Behind a small hatch in a robot's skirt lies the tank's drain valve. This part backs the opening and holds the hatch.
- The skirt is a 3 mm upright ABS wall, formed, so that only its outside is exact. Its outside follows |x/240|^2.9 + |y/240|^2.9 = 1, in mm, with each x then multiplied by 1 - 0.000109 y for draft.
- The hatch is a flush piece of the same wall with one M4 x 12 screw, square to the wall at x = -180, on the rear half, 170 mm above the floor.
- Seen along that screw, the opening at the wall's inside runs 45 mm left, 42 right, 16 up and 46 down from it.
- The valve sits 30 mm below the screw and 8 mm to the left of it. Fingers and a hose must reach it.
- No fixing may show outside.
- The hatch is opened at every draining, for years.
- 200 a year.

The part must follow a curved wall and carry a screw boss set square to it. Printed PA12 gives both without a tool, which 200 a year would hardly repay.

It is a frame 2.9 mm thick, shaped to the inside of the skirt with 0.1 mm for glue, so nothing shows outside. At 108 x 76 mm it laps the skirt by at least 6 mm on every side.

The way through is 70 x 34 mm, set low round the valve. What remains inside the opening is a ledge of 4 mm or more, on which the hatch rests flush, and a broad bar at the top for the screw. As the formed wall's thickness strays, the frame is glued in with the hatch screwed on and held flush with the skirt's outside, and a gap-filling methacrylate takes up the difference. Release tape 0.1 mm thick on the hatch's back and edges keeps the glue from holding it shut, and keeps the glue line open. Where the skirt is thicker than the hatch, its inside is first scraped back under the frame.

Threads in nylon would wear with regular opening, so a 10 mm boss holds a melted-in M4 insert. Its hole is 5.6 mm, which leaves a wall of 2.2 mm. A hole of 5 mm would be 0.6 mm too tight: common M4 inserts measure about 6.3 mm over the knurl, and the nylon they push aside could split the boss. The boss reaches 14 mm in from the wall's outside. Inner and outer edges run along the screw's axis, which avoids thin feathered edges.

CAD program (build123d, mm):

```python
"""Hatch frame."""

import math
from functools import cache
from build123d import *

WALL = 3  # formed ABS
BOND = 0.1  # glue line
LEAN = 1.5  # draft of the halves at their parting
BASE_HALF, BASE_FULL = 240, 2.9
FLARE_Z = 230
FLARE, TAPER, TAPER_Z, TAPER_RUN = 45, 4, 600, 190  # the flare dies away by 1/e in FLARE; the shoulders draw in by TAPER in TAPER_RUN
BODY_HALF, BODY_DEPTH, BODY_FULL = 179, {-1: 194, 1: 181}, {-1: 2.3, 1: 2.7}
HATCH_SCREW = (-180, 170)
HATCH_FRAME, HATCH_WAY = (2, -15, 108, 76, 15), (-3, -25, 70, 34, 6)  # middle, size and corner, seen along the screw


def holes(face, points, d, depth):
    add([Solid.make_cylinder(d / 2, depth, Plane(face.from_local_coords((u, v, -depth)), z_dir=face.z_dir)) for u, v in points], mode=Mode.SUBTRACT)


def bosses(face, points, d, height):
    add([Solid.make_cylinder(d / 2, height, Plane(face.from_local_coords((u, v, 0)), z_dir=face.z_dir)) for u, v in points])


def window(x, z, width, height, radius):
    with BuildSketch() as outline:
        with Locations((x, z)):
            RectangleRounded(width, height, radius)
    return outline.sketch


def skirt_size(z, side):
    return BASE_HALF, BASE_HALF, BASE_FULL


def body_size(z, side):
    flare, taper = math.exp((FLARE_Z - z) / FLARE), TAPER * max((z - TAPER_Z) / TAPER_RUN, 0) ** 3
    half, depth, full = (waist + (base - waist) * flare for waist, base in zip((BODY_HALF, BODY_DEPTH[side], BODY_FULL[side]), skirt_size(z, side)))
    return half - taper, depth - taper, full


def on_skin(size, z, angle, side=0):
    """The point at that height and bearing. side: the half whose surface is meant, carried on past the parting."""
    c, s = math.cos(math.radians(angle)), math.sin(math.radians(angle))
    side = side or (1 if s > 0 else -1)
    half, depth, full = size(z, side)
    r = (abs(c / half) ** full + abs(s / depth) ** full) ** (-1 / full)
    return Vector(r * c * (1 - side * r * s * math.tan(math.radians(LEAN)) / half), r * s, z)


def skin_normal(size, z, angle, side=0):
    along = on_skin(size, z, angle + 0.05, side) - on_skin(size, z, angle - 0.05, side)
    return along.cross(on_skin(size, z + 0.1, angle, side) - on_skin(size, z - 0.1, angle, side)).normalized()


def inside_skin(size, z, angle, inset, side=0):
    """The point at height z that lies inset under the skin."""
    start = z
    for _ in range(4):
        start = z + inset * skin_normal(size, start, angle, side).Z
    point = on_skin(size, start, angle, side) - skin_normal(size, start, angle, side) * inset
    return Vector(point.X, point.Y, z)


def loop(points):
    return Wire([Edge.make_spline(points, periodic=True, parameters=list(range(len(points) + 1)))])


def section(size, z, inset=0, side=0):
    return loop([inside_skin(size, z, 7.5 * k - 90 * (side or -1), inset, side) for k in range(48)])


@cache
def skin(size, z0, z1, inset=0, side=0):
    count = max(round((z1 - z0) / (14 if z0 < 400 else 40)), 4) if size is body_size else 1
    return Solid.make_loft([section(size, z0 + (z1 - z0) * k / count, inset, side) for k in range(count + 1)])


def layer(size, z0, z1, outer, inner, side):
    return skin(size, z0, z1, outer, side).cut(skin(size, z0 - 1, z1 + 1, inner, side))


def seat(size, z, side, x=None, y=None):
    """The tangent plane of the skin at height z and that x, or on the -X flank at that y."""
    low, high = (90, 180) if x is None else (0, 180 * side)
    for _ in range(40):
        angle = (low + high) / 2
        point = on_skin(size, z, angle, side)
        low, high = (angle, high) if (point.Y > y if x is None else point.X > x) else (low, angle)
    normal = skin_normal(size, z, angle, side)
    return Plane(point, x_dir=Vector(0, 0, 1).cross(normal), z_dir=normal)


HATCH_SEAT = seat(skirt_size, HATCH_SCREW[1], 1, x=HATCH_SCREW[0])

with BuildPart() as frame:
    extrude(HATCH_SEAT * window(*HATCH_FRAME), -30)
    extrude(HATCH_SEAT * window(*HATCH_WAY), -30, mode=Mode.SUBTRACT)
    add(layer(skirt_size, 110, 200, WALL + BOND, 2 * WALL, 1), mode=Mode.INTERSECT)
    bosses(HATCH_SEAT.offset(-14), [(0, 0)], 10, 9.5)
    holes(HATCH_SEAT, [(0, 0)], 5.6, 14)  # for a melted-in M4 insert

result = frame.part
```
